- Joins a turning camera head to a drone's nose.
- Datum: the ring's axis and front face; mm behind that face. Angles run from starboard toward the top.
- Ahead, a rotating sleeve of 84 outside ends 1.1 behind the face; dust and rain must be kept out there without contact.
- Behind, a fixed collar of 80 outside starts at 5. It has three M3 inserts, facing outward, at 9.5, at 35°, 155° and 275°. The nose's shoulder, 90 across, stands at 14.
- A bearing housing centres by its 31.94 spigot; its flange bears at 4.5, held by four M3 studs on a 51 circle that reach 3 beyond the flange.
- Two 3 mm stop pins stand 37 from the axis, at ±60°.
- A driver must reach four screws ahead of the ring, 32 to each side and 10 above and below.
- A landing puts 3 N·m on it. One per drone, 100 a year.

Bearing housing, sleeve and collar must share one axis, so the ring is turned from 6061-T6 and then drilled in a jig and anodised.

It is 88 mm across and 13.8 long. A 3 mm web carries the housing in a 32 mm bore. Its four M3 holes give the studs six turns of thread. With studs 36 mm apart, 3 N·m pulls two of them with about 42 N each.

In front, a recess 85 mm across and 1.5 deep takes the sleeve's end with 0.5 mm round it and 0.4 behind: a labyrinth with no rubbing seal. It doesn't stop all rain and dust, as its 0.5 mm mouth faces the airstream, and what gets past would go on into the nose through the four 5 mm driver holes and the head's hollow shaft, whose 10 mm bore carries its leads. So an 8 mm disc of sealing tape closes each hole from behind before the head goes on the drone. The tape is 0.3 mm thick at most, as the collar starts 0.5 mm behind the web; it is peeled off for the driver and then renewed. The shaft's designer is asked to fill the front 5 mm of its bore round the leads with neutral-cure silicone, before the sleeve goes on; that end turns with the head, so the leads still twist freely behind it. The sleeve's inside can still get wet, and a little damp and fine dust can pass the housing's bearings, which have shields, not seals.

At the rear, an 80.2 mm bore slides over the collar. The wall there is 3.9 mm, enough to sink three M3 heads flush. Stop pins are bonded in 3.03 mm holes, and four 5 mm holes let the driver through.

CAD program (CadQuery, mm):

```python
"""Nose ring, about Z, from its front face aft. RING_X and RING_SCREW_X are stations along the drone."""

import math
import cadquery as cq

RING_SCREW_X, RING_SINK, RING_SCREW_ANGLES = 119.5, 6.9, (155, 275, 35)  # about Z, from starboard (X) toward the top (Y)
RING_X = 110
RING_D = 88
HOUSING_PCD = 51
SHELL_SCREWS = [(y, z) for y in (-32, 32) for z in (-10, 10)]
STOP_R = 37
PAN_STOPS = (-60, 60)
NOSE_RING = [(43.6, 0), (44, 0.4), (44, 13.4), (43.6, 13.8)], [(40.6, 13.8), (40.1, 13.3), (40.1, 4.5), (16.5, 4.5), (16, 4), (16, 1.5), (42.5, 1.5), (42.5, 0)]


def way(angle):
    return cq.Vector(math.cos(math.radians(angle)), math.sin(math.radians(angle)), 0)


def turned(outline):
    """A piece revolved about Z from its outside and its bore."""
    return cq.Workplane("XZ").polyline(outline[0] + outline[1]).close().revolve(360, (0, 0, 0), (0, 1, 0))


STOP_HOLE, DRIVER_HOLE = 3.03, 5  # in the ring: for the bonded stop pins; for a driver to the shells' screws, closed from behind by 8 mm discs of tape

ring = (
    turned(NOSE_RING)
    .copyWorkplane(cq.Workplane("XY"))
    .polarArray(HOUSING_PCD / 2, 45, 360, 4)
    .circle(1.5)
    .cutBlind(10)
    .copyWorkplane(cq.Workplane("XY"))
    .pushPoints([(way(a) * STOP_R).toTuple() for a in PAN_STOPS])
    .circle(STOP_HOLE / 2)
    .cutBlind(10)
    .copyWorkplane(cq.Workplane("XY"))
    .pushPoints(SHELL_SCREWS)
    .circle(DRIVER_HOLE / 2)
    .cutBlind(10)
)
for a in RING_SCREW_ANGLES:
    at = way(a) * (RING_D / 2) + cq.Vector(0, 0, RING_SCREW_X - RING_X)
    ring = (
        ring.copyWorkplane(cq.Workplane(cq.Plane(origin=at, xDir=(0, 0, 1), normal=way(a))))
        .pushPoints([(0, 0)])
        .cskHole(2 * 1.7, RING_SINK, 90, depth=6)
    )

result = ring
```
